- The last guide for electrical wire, 2.1 to 4.1 thick, before it reaches a set of moving blades.
- Datum: the underside of the arm that carries it, on the wire's axis; up is positive.
- Arm: 15 thick, with a through bore of 10. An M4 set screw reaches the nozzle from the side at 7.5.
- Blades: their highest face passes at -12.35.
- From above comes a fixed tube, 8 outside and 5 inside, which ends at 22. Arm and nozzle turn round it through 270° without touching it.
- The wire's end must pass from tube to nozzle without catching.
- Loads are only the wire's drag.
- One per machine, 12 a year.

The wire should be held as close to the cut as possible, so the tip reaches 10 mm below the arm and stops 2.35 mm above the blades. The bore is 4.5 mm, 0.4 mm more than the thickest wire.

At the top a 9 mm socket surrounds the fixed tube with 0.5 mm all round. Its wall ends 1 mm below the tube. From there the drill's own cone narrows to the bore, so a wire end leaving the 5 mm tube is led inward and finds no step.

A 14 mm collar sits on the arm and fixes the height; the 9.96 mm shank slides into the arm's bore. Outside, the last 7 mm taper to 6.5 mm.

All surfaces are round about one axis, so the part is turned and then drilled from both ends. 303 stainless machines well and stays smooth under the passing wire.

The part in CadQuery (millimetres):

```python
"""Nozzle. z = 0 is its tip, 10 below the arm's underside; NOZZLE_Z (that underside), NOZZLE_TIP and NOZZLE_TOP are heights above the machine's floor."""

import math
import cadquery as cq

WIRE_TUBE_D = 8
NOZZLE_Z, NOZZLE_ARM, NOZZLE_D, NOZZLE_TIP, NOZZLE_TOP, NOZZLE_BORE = 1384, (26, 15), 10, 1374, 1414, 4.5


def turned(profile):
    """The solid of a profile of (radius, z) about the z axis."""
    return cq.Workplane("XZ").polyline(profile).close().revolve(360, (0, 0, 0), (0, 1, 0))


def drill_point(d):
    return d / 2 / math.tan(math.radians(59))


hole, socket, shank, collar = NOZZLE_BORE / 2, WIRE_TUBE_D / 2 + 0.5, NOZZLE_D / 2 - 0.02, NOZZLE_D / 2 + 2
seat, top = NOZZLE_Z + NOZZLE_ARM[1] - NOZZLE_TIP, NOZZLE_TOP - NOZZLE_TIP
nozzle = turned([
    (hole, 0),
    (hole + 1, 0),
    (shank, 7),
    (shank, seat),
    (collar, seat),
    (collar, top),
    (socket, top),
    (socket, top - 9),
    (hole, top - 9 - drill_point(2 * (socket - hole))),
])

result = nozzle
```
